Please design the support for the battery in a lifting gripper's steel cabinet. Measure from the floor's upper face and the back wall's inner face.

The battery weighs 15 kg and is 224 mm wide and 135 mm deep. It stands 12 mm off the wall, and a 1.5 mm webbing strap runs round it. A locating rim, 237 mm wide outside, is welded on top of the support. Two 10 mm hoses and two 7 mm motor leads cross the floor underneath, coming in from the side; they need 38 mm of free height.

A flat hold-down strap comes down the battery's front face, 49 mm to the left of its middle. Its M6 screw sits 19 mm above the floor and needs a thread in this part. Allow for knocks of 3 g. The cabinet is dry inside. 40 a year.

Hoses must pass sideways beneath the battery, so the support is a table with open ends: a top and one front leg. The back wall carries the far edge, which is welded to it.

One laser-cut blank of 3 mm S235 with a single fold gives both faces and needs no tooling. The inside radius is one thickness. The top lies 45 mm above the floor, which leaves 42 mm free below. It is 237 mm wide, to carry the whole rim. The leg's front face stands 148.5 mm from the wall, flush with the webbing on the battery, so the hold-down strap runs straight down onto it.

A knock of 3 g makes 440 N. Over a span of about 145 mm that is 8 N m, or some 22 MPa in the sheet. Three millimetres is too thin for a good M6 thread, so an 8.7 mm hole takes a clinch nut.

The part in CadQuery (millimetres):

```python
"""Battery shelf. X runs toward the back wall, whose inner face lies at X = -83; Y runs to the left from the battery's middle; the floor's upper face lies at Z = 195.
The leg stands on the floor, and the far edge is welded to the back wall."""

import cadquery as cq

BACK_Y = -80
FLOOR_Z = 192
WALL_T = 3
WALL_Y, DECK_Z = BACK_Y - WALL_T, FLOOR_Z + WALL_T
BATTERY = (224, 135, 178)
BATTERY_X = -61
RIM_W = 6
BATTERY_Y = WALL_Y - 12 - BATTERY[1] / 2
BATTERY_Z = DECK_Z + 45  # hoses and motor leads run under its shelf
STRAP_X = -110
STRAP_SCREW = 19
CLINCH_D = 8.7
WEBBING_T = 1.5


def folded(line, t, width):
    """Sheet that follows a centre line in XZ, centred on Y; the inside radius is one thickness."""
    (leg_x, foot_z), (_, top_z), (end_x, _) = line
    h = t / 2
    return (
        cq.Workplane("XZ")
        .polyline([
            (leg_x - h, foot_z),
            (leg_x - h, top_z + h),
            (end_x, top_z + h),
            (end_x, top_z - h),
            (leg_x + h, top_z - h),
            (leg_x + h, foot_z),
        ])
        .close()
        .extrude(width / 2, both=True)
        .edges("<X and >Z")
        .fillet(2 * t)
        .edges(cq.selectors.NearestToPointSelector((leg_x + h, 0, top_z - h)))
        .fillet(t)
    )


STRAP_Y = BATTERY_Y - BATTERY[1] / 2 - WEBBING_T
STRAP_SHELF_HOLE = (STRAP_X, DECK_Z + STRAP_SCREW)
RIM_X = BATTERY[0] / 2 + 0.5
BATTERY_FOLD = [(STRAP_Y + WALL_T / 2, DECK_Z), (STRAP_Y + WALL_T / 2, BATTERY_Z - WALL_T / 2), (WALL_Y, BATTERY_Z - WALL_T / 2)]

clinch_hole = (
    cq.Workplane("YZ", origin=(STRAP_Y, BATTERY_X - STRAP_X, STRAP_SHELF_HOLE[1]))
    .circle(CLINCH_D / 2)
    .extrude(WALL_T)
)

result = folded(BATTERY_FOLD, WALL_T, 2 * (RIM_X + RIM_W)).cut(clinch_hole)
```
